Forty of these are needed a year. Each joins a two-wheel bogie to the swivel bearing under a camera dolly.

Datum: the bearing's lower face and its vertical axis.
1. Bearing: crossed roller, 70 mm outside. The inner ring turns with the bogie; it has a 20 mm bore, is 41.9 mm across and 12 mm high, and has six M3 threads on a 28 mm circle. The outer ring, from 42 mm outwards, is fixed and must not be touched.
2. Two side plates hold the wheels. Their inner faces are 46 mm apart, and each is held by two M6 screws, 24 mm either side of the axis and 12 mm below the datum.
3. Wheels: 116 mm across, axles 62 mm either side of the axis and 83 mm below the datum.
4. Worst load: 1.1 kN upward on one wheel.
5. Outdoor use.

The wheel load acts 62 mm from the swivel, so besides 1.1 kN the joint carries 68 N m. Levering about the boss's edge, that puts some 0.8 kN on the worst M3 screw, about a third of what it holds.

I mill the block from 6061 plate, 46 x 70 x 18 mm without its boss and pilot and 25 mm high with them, and anodise it. The 46 mm width is the side plates' spacing, so they screw straight onto its flanks. With 18 mm of height, the M6 threads have 6 mm of metal above and below, and they go 14 mm deep.

A 36 mm boss, 3 mm high, touches the inner ring alone and keeps the block clear of the fixed one. On it a 19.96 mm pilot enters the bore by 4 mm and centres the bogie, so the screws only clamp. They pass up through 3.4 mm holes, well clear of the side threads.

CAD program (build123d, mm):

```python
"""Bogie block, as it stands under the dolly: z = 0 is its underside, 21 mm below the bearing's lower face, and the wheels lie along y."""

import math
from build123d import *

PITCH = {3: 0.5, 4: 0.7, 5: 0.8, 6: 1.0, 8: 1.25, 10: 1.5, 12: 1.0, 20: 1.5, 25: 1.5, 36: 1.5}  # from M12 on, fine threads
CLEAR = {3: 3.4, 4: 4.5, 5: 5.5, 6: 6.6, 8: 9.0, 10: 11.0}
WHEEL_W = 44
SHIM_T = 1
BLOCK_W, BLOCK_L, BLOCK_H, BLOCK_BOSS, BLOCK_SCREW_Y = WHEEL_W + 2 * SHIM_T, 70, 18, 3, 24
SWIVEL_BORE = 20
SWIVEL_INNER_PCD = 28
X, Y, Z = Vector(1, 0, 0), Vector(0, 1, 0), Vector(0, 0, 1)
DOWN = (Align.CENTER, Align.CENTER, Align.MAX)
CUT = Mode.SUBTRACT


def facing(point, way, across=None):
    """A place whose z axis points along way: a hole's mouth, a screw's seat."""
    return Plane(origin=point, z_dir=way, x_dir=across or (Y if abs(Vector(way).X) > 0.9 else X)).location


def on(z, points, way=Z):
    return [facing((x, y, z), way) for x, y in points]


def ring(pcd, count, start=0):
    return [(pcd / 2 * math.cos(a), pcd / 2 * math.sin(a)) for a in (math.radians(start + 360 * k / count) for k in range(count))]


def disc(d, z0, z1, at=(0, 0), mode=Mode.ADD):
    with Locations((*at, (z0 + z1) / 2)):
        Cylinder(d / 2, abs(z1 - z0), mode=mode)


def holes(places, d, depth, lead_in=0):
    with Locations(*places):
        Cylinder(d / 2, depth, align=DOWN, mode=CUT)
        if lead_in:
            Cone(d / 2, d / 2 + lead_in, lead_in, align=DOWN, mode=CUT)


def tapped(places, m, depth):
    """Blind threads, with the tap drill three pitches deeper."""
    holes(places, m, depth)
    holes(places, round(m - PITCH[m] + 0.01, 1), depth + 3 * PITCH[m])


def outline(points, plane=Plane.XY):
    """A closed figure. A third number rounds that corner, or chamfers it if it is negative."""
    if sum(a[0] * b[1] - b[0] * a[1] for a, b in zip(points, [*points[1:], points[0]])) < 0:
        points = points[::-1]
    with BuildSketch(plane) as figure:
        Polygon(*[tuple(p[:2]) for p in points], align=None)
        for x, y, *size in points:
            if size and size[0]:
                corner = figure.vertices().sort_by_distance((x, y, 0))[0]
                fillet(corner, size[0]) if size[0] > 0 else chamfer(corner, -size[0])
    return figure.sketch


def panel(x0, x1, y0, y1, r=0, plane=Plane.XY):
    return outline([(x0, y0, r), (x1, y0, r), (x1, y1, r), (x0, y1, r)], plane)


BLOCK_TAPS = [facing((s * BLOCK_W / 2, y, BLOCK_H / 2), X * s) for s in (-1, 1) for y in (-BLOCK_SCREW_Y, BLOCK_SCREW_Y)]

with BuildPart() as piece:
    extrude(panel(-BLOCK_W / 2, BLOCK_W / 2, -BLOCK_L / 2, BLOCK_L / 2), BLOCK_H)
    disc(36, BLOCK_H, BLOCK_H + BLOCK_BOSS)
    disc(SWIVEL_BORE - 0.04, BLOCK_H, BLOCK_H + BLOCK_BOSS + 4)  # pilot in the swivel's bore
    holes(on(0, ring(SWIVEL_INNER_PCD, 6), -Z), CLEAR[3], BLOCK_H + BLOCK_BOSS)
    tapped(BLOCK_TAPS, 6, 14)

result = piece.part
```
